In the floor plate of a tensile testing machine, a service opening 116 mm wide and 140 mm deep lets the reducer and encoder come out from below; in use it must be closed, so that the fan draws its air through slots of 52 cm² under the servo drive. From the opening's middle, with y to the rear, the plate's underside has M4 threads at x ±64, y ±54, and the 15.2 mm head of a post's screw stands at (-46, 86); the bench lies 22 mm below the plate. The closure carries nothing but itself, works indoors, comes off with hand tools while the machine stands on blocks, and is needed 300 times a year.

Left open, the hatch would offer 116 × 140 mm = 162 cm², three times the area of the air slots, and the fan would draw past the drive. A flat sheet is enough to stop that.

I made it 140 × 150 mm, laser cut from 1.5 mm galvanised steel. The zinc is already on the sheet, so it needs no coating; tumbling takes off the burrs. It weighs about 0.25 kg, which four M4 screws hold easily.

- **Sides:** the cover laps the opening by 12 mm. The 4.5 mm holes sit in the middle of that lap, 6 mm from the opening and 6 mm from the cover's edge.
- **Front and rear:** the lap is only 5 mm. That leaves 3.4 mm to the post's screw head; a 12 mm lap would run under it.

CAD program (CadQuery, mm):

```python
"""Hatch cover."""

import cadquery as cq

HATCH_COVER = (140, 150)
HATCH_CORNER = 6
HATCH_HOLES = (128, 108)
SHEET_T = 1.5
CLEAR = {3: 3.4, 3.5: 3.9, 4: 4.5, 5: 5.5, 6: 6.6, 8: 9, 10: 11, 12: 13}  # ISO 273

result = (
    cq.Workplane("XY")
    .rect(*HATCH_COVER)
    .extrude(SHEET_T)
    .edges("|Z")
    .fillet(HATCH_CORNER)
    .faces(">Z")
    .workplane(origin=(0, 0, 0))
    .rarray(*HATCH_HOLES, 2, 2)
    .hole(CLEAR[4])
)
```
